- Holds one motor and one rotor shaft of a toy quadcopter and serves as its leg. Customers replace it at home, complete with motor and gears.
- Datum: rotor axis, ground z 0, x toward the craft's centre.
- Frame above: underside z 28; 1.1 mm screw pilots at x 6.9, y ±7; hollow struts at ±120° from x, 3.6 mm wide inside, open from radius 7.05; two lugs over the motor's rim, underside z 29.3.
- Motor: 7 x 16 mm, axis at x 6.9, shaft up, front at z 29. Leads leave its lower end and enter the frame near x 11.
- Bushes: 3 mm outside, 2 long, at z 22 to 24 and 27.3 to 29.3.
- Gears join the two axes; their distance may be 0.1 mm off.
- Rubber foot: 4.2 mm stem, 3 long, shoulder at z 2.
- Up to 20 N upward at the foot; 0.33 N of lift on the lower bush.
- The motor gives off 0.7 W; the rotor blows down on it.
- 800,000 a year.

The gears allow 0.1 mm, so motor and bushes sit in one piece, an ABS injection moulding. The core that forms the motor's seat also forms the upper bush's.

The motor's tube continues down as a leg, which keeps the landing load in line. The leg has about 16 mm² at its foot, so 20 N gives 1.3 MPa, and the tube's rim passes it to the frame without loading the screws.

The can is held by a straight seat of 6.94 mm, 2.8 mm long, and six ribs whose ledges stop it at z 13. Above the seat the tube is wider, so air runs down the can. It leaves by two slots, 2.4 x 11.5 mm, which open at the tube's shoulder and so need no slide in the mould.

Each bush is gripped by six small crush ribs, and lift pushes the lower one against a shoulder. A duct beside the tube takes the leads. Two pegs of 3.1 mm locate the pod in the struts, and two ears take the screws.

The model, in CadQuery:

```python
"""Motor pod."""

import math
import cadquery as cq

WALL, FLOOR_T = 0.9, 1.05  # ABS walls, and flat floors that the melt must cross
DRAFT = 0.7  # degrees
LEAN = math.tan(math.radians(DRAFT))
MOTOR_PRESS = 0.06  # keeps the can from turning; ledges below it and the frame's lugs above hold it along its axis
BUSH_PRESS = 0.06  # taken up by the crests of fine ribs, so that the boss round them keeps under 10 MPa
BASE_Z = 28
STRUT_STEP = 120
CUP_R = 6.8
CUP_BOTTOM = 25
EDGE_ROUND = 0.6
TOWER_D, TOWER_BOTTOM, TOWER_TOP = 6.2, 22, 29.3
TUBE_R, TUBE_BOTTOM = 4.75, 9.5
DUCT_X, DUCT_W = 11.2, 2
AIR_SLOT_TURN, AIR_SLOT_W, AIR_SLOT_TOP = 56, 2.4, 21  # the rotor's wash runs down the can and leaves on both sides of the duct
EAR_X = 6.9
EAR_Y = 7
EAR_D = 4.2
EAR_T = 2.2
POD_PEG_R, POD_PEG_D, POD_PEG_L, POD_TAB_T = 8.7, 3.1, 1.5, 1.6
LEG_D, LEG_BORE = 6.6, 4
FOOT_H = 2
FOOT_STEM = 3
MODULE = 0.3
PINION_TEETH = 11
WHEEL_TEETH = 35
MOTOR_X = MODULE * (PINION_TEETH + WHEEL_TEETH) / 2
MOTOR_D = 7
MOTOR_L = 16
MOTOR_TOP = 29
MOTOR_Z = MOTOR_TOP - MOTOR_L
MOTOR_SEAT_L, MOTOR_RIB_L = 2.8, 11  # a straight seat, and six ribs that steady the can and end in its ledges
BUSH_BORE, BUSH_D, BUSH_L = 1.5, 3, 2
BUSH_SEAT_D, BUSH_RIB_R, BUSH_BOSS_R = 3.2, 0.2, 2.7
CLEAR_D = 1.6
EARS = [(EAR_X, side * EAR_Y) for side in (1, -1)]
OUTER_STRUTS = (STRUT_STEP, -STRUT_STEP)


def polar(radius, angle):
    return radius * math.cos(math.radians(angle)), radius * math.sin(math.radians(angle))


def outline(points, plane="XZ"):
    """A closed sketch through (u, v) or (u, v, corner radius)."""
    corners = [p[:2] for p in points]
    sketch = cq.Sketch().polygon(corners + corners[:1])
    for u, v, radius in (p for p in points if len(p) == 3):
        sketch = sketch.vertices(cq.selectors.NearestToPointSelector((u, v, 0))).fillet(radius).reset()
    return cq.Workplane(plane).placeSketch(sketch)


def turned(points):
    """The outline through (radius, height) points, revolved about the z axis."""
    return outline(points).revolve(360, (0, 0, 0), (0, 1, 0))


def post(d, root, tip, lean=LEAN):
    """A round boss or core pin, d across at the height root, that narrows toward the height tip."""
    small = d / 2 - lean * abs(tip - root)
    return turned([(0, root), (d / 2, root), (small, tip), (0, tip)])


def peg(d, root, tip, lead_in=0.3, lean=0.6):
    """A straight peg with a lead-in."""
    nose = tip - math.copysign(lead_in, tip - root)
    return post(d, root, nose, lean=0).union(post(d, nose, tip, lean=lean))


def rounded_boss(span, width, height):
    """A round-ended boss on the face between frame and pod, up or down, with its far edge rounded."""
    return (
        cq.Workplane("XY", origin=(0, 0, BASE_Z))
        .slot2D(span + width, width)
        .extrude(height, taper=DRAFT)
        .faces(">Z" if height > 0 else "<Z")
        .edges()
        .fillet(EDGE_ROUND)
    )


def duct(width, root, tip):
    """The leads' duct beside the motor, width across at the height root."""
    return (
        cq.Workplane("XY", origin=(DUCT_X - 1, 0, root))
        .slot2D(2 + width, width)
        .extrude(tip - root, taper=DRAFT)
    )


def bush_seat(mouth, way):
    """A bore with six crush ribs and a lead-in, from the height mouth up or down."""
    plane = cq.Workplane("XY", origin=(0, 0, mouth))
    ribs = (
        plane.polarArray((BUSH_D - BUSH_PRESS) / 2 + BUSH_RIB_R, 0, 360, 6)
        .circle(BUSH_RIB_R)
        .extrude(way * BUSH_L)
    )
    bore = cq.Workplane("XY", origin=(0, 0, mouth)).circle(BUSH_SEAT_D / 2).extrude(way * BUSH_L)
    return bore.cut(ribs).union(post(BUSH_SEAT_D + 0.2, mouth, mouth + way * 0.35, lean=0.7))


def pod_hollows():
    """What is open to the pod's top: cup, motor seat, duct and the upper bush's seat."""
    seat, well = (MOTOR_D - MOTOR_PRESS) / 2, TUBE_BOTTOM + FLOOR_T
    motor_room = turned([
        (0, well), (seat - 0.05, well, 0.5), (seat, MOTOR_Z), (seat, MOTOR_Z + MOTOR_SEAT_L),
        (seat + 0.22, MOTOR_Z + MOTOR_SEAT_L + 0.5), (TUBE_R - WALL, BASE_Z), (0, BASE_Z),
    ])
    crest, top = seat + 0.015, MOTOR_Z + MOTOR_RIB_L
    rib = outline([
        (crest, MOTOR_Z), (crest, top), (seat + 0.45, top + 1),
        (seat + 0.45, well), (seat - 0.5, well), (seat - 0.45, MOTOR_Z),
    ]).extrude(0.35, both=True)
    rib = rib.intersect(
        outline([(-0.35, well), (0.35, well), (0.2, top + 1), (-0.2, top + 1)], "YZ").extrude(TUBE_R)
    )
    for angle in range(30, 390, 60):
        motor_room = motor_room.cut(rib.rotate((0, 0, 0), (0, 0, 1), angle))

    cup = turned([
        (BUSH_BOSS_R + 0.05, CUP_BOTTOM + FLOOR_T), (CUP_R - WALL - 0.05, CUP_BOTTOM + FLOOR_T, 0.4),
        (CUP_R - WALL, BASE_Z), (BUSH_BOSS_R, BASE_Z),
    ])
    return (
        cup.cut(post(2 * TUBE_R, BASE_Z, CUP_BOTTOM, lean=-LEAN).translate((MOTOR_X, 0, 0)))
        .union(motor_room.translate((MOTOR_X, 0, 0)))
        .union(duct(DUCT_W + 0.45, BASE_Z, well))
        .union(bush_seat(TOWER_TOP, -1))
        .union(post(BUSH_BORE + 0.7, TOWER_TOP - BUSH_L, TOWER_BOTTOM + BUSH_L))
    )


def make_motor_pod():
    """Carries motor and bushes on parallel bores, and is the craft's leg. With motor and gears it is the spare part. Heights are from the floor."""
    low = TUBE_R - LEAN * (BASE_Z - TUBE_BOTTOM)
    tube = turned([
        (LEG_BORE / 2 + 0.2, FOOT_H), (LEG_D / 2 - 0.3, FOOT_H, 0.4), (LEG_D / 2, TUBE_BOTTOM),
        (low, TUBE_BOTTOM, 0.8), (TUBE_R, BASE_Z), (0, BASE_Z),
        (0, TUBE_BOTTOM), (LEG_BORE / 2 - 0.1, TUBE_BOTTOM), (LEG_BORE / 2, FOOT_H + FOOT_STEM),
        (LEG_BORE / 2, FOOT_H + 0.3),
    ])

    # open at the tube's shoulder, so that it draws without a slide
    half = AIR_SLOT_W / 2
    air_slot = outline([
        (-half, TUBE_BOTTOM), (half, TUBE_BOTTOM),
        (half - 0.15, AIR_SLOT_TOP, 0.8), (0.15 - half, AIR_SLOT_TOP, 0.8),
    ], "YZ").extrude(TUBE_R + 0.1)
    air_slot = air_slot.cut(post(LEG_D + 0.1, TUBE_BOTTOM, AIR_SLOT_TOP, lean=-LEAN))

    pod = turned([
        (0, TOWER_BOTTOM), (TOWER_D / 2 - 0.15, TOWER_BOTTOM, 0.7), (TOWER_D / 2, CUP_BOTTOM),
        (CUP_R - 0.05, CUP_BOTTOM, 1.2), (CUP_R + 0.05, BASE_Z), (BUSH_BOSS_R, BASE_Z),
        (BUSH_BOSS_R - 0.03, TOWER_TOP), (0, TOWER_TOP),
    ])
    pod = pod.union(tube.translate((MOTOR_X, 0, 0)))
    pod = pod.union(duct(DUCT_W + 0.45 + 2 * WALL, BASE_Z, TUBE_BOTTOM + 0.05))
    ears = rounded_boss(2 * EAR_Y, EAR_D, -EAR_T)
    pod = pod.union(ears.rotate((0, 0, 0), (0, 0, 1), 90).translate((EAR_X, 0, 0)))
    tab = rounded_boss(3, POD_PEG_D + 0.5, -POD_TAB_T).translate((POD_PEG_R - 1.5, 0, 0))
    for angle in OUTER_STRUTS:
        pod = pod.union(tab.rotate((0, 0, 0), (0, 0, 1), angle))
    for angle in OUTER_STRUTS:  # pegs that locate it in the outer struts
        x, y = polar(POD_PEG_R, angle)
        pod = pod.union(peg(POD_PEG_D, BASE_Z, BASE_Z + POD_PEG_L).translate((x, y, 0)))

    pod = pod.cut(pod_hollows()).cut(bush_seat(TOWER_BOTTOM, 1))
    for angle in (AIR_SLOT_TURN, -AIR_SLOT_TURN):
        pod = pod.cut(air_slot.rotate((0, 0, 0), (0, 0, 1), angle).translate((MOTOR_X, 0, 0)))
    ear_holes = (
        cq.Workplane("XY", origin=(0, 0, BASE_Z - EAR_T))
        .pushPoints(EARS)
        .circle(CLEAR_D / 2)
        .extrude(EAR_T)
    )
    return pod.cut(ear_holes)


result = make_motor_pod()
```
